We need a spacer that holds a hoist flange above a carrier's top member; two share the job, 2,400 a year in all.

Its lower face stands on a seat 18 mm wide and 96 long. Its upper face carries the flange, whose underside must be 19.9 mm above the seat. Two M4 screws pass down from the flange into the seat, on the long centre line, 30 mm either side of the middle.

Hoist fingers close around the pair. Measured from this part's own centre, nothing may reach more than 18 mm outward or 53 mm lengthwise. The proof lift is 360 N on the flange, so 180 N here, and the hoist may pull unevenly. The carrier is washed in warm water, and both spacers must hold the flange level.

The screws carry the lift in tension, 90 N each; this part keeps the flange at height and stops it rocking. That calls for a broad foot rather than strength, so one long block replaces two separate sleeves.

I mill it from 6063-T6 flat bar, 16 × 76 mm. It sits within the 18 mm seat with 1 mm each side, and reaches 8 mm past each screw's centre, so the clamped faces surround the holes. It also stays well inside the fingers' space.

The 19.9 mm height is the one size that matters, and it is milled so that a pair matches. Two plain 4.5 mm holes let the screws through; the threads are in the member below. Upright edges have a 1.5 mm radius. Tumbling removes burrs, and black anodising protects it in the wash.

The part in OpenSCAD (millimetres):

```openscad
// Post.

$fn = 96;

HEIGHT = 209.7;
CLEAR_M4 = 4.5;
COVER_TOP = 169;
WASHER_T = 0.8;
BRIDGE_Z = COVER_TOP + WASHER_T;
BRIDGE_H = 12;
POST_SCREW_Y = 30;
FLANGE_T = 8;
FLANGE_Z = HEIGHT - FLANGE_T;
POST_W = 16;
POST_L = 76;
POST_R = 1.5;
POST_H = FLANGE_Z - BRIDGE_Z - BRIDGE_H;

eps = 0.1;

module post() {
    difference() {
        linear_extrude(POST_H)
            offset(r = POST_R)
                square([POST_W - 2 * POST_R, POST_L - 2 * POST_R], center = true);
        for (y = [-POST_SCREW_Y, POST_SCREW_Y])
            translate([0, y, -eps])
                cylinder(d = CLEAR_M4, h = POST_H + 2 * eps);
    }
}

post();
```
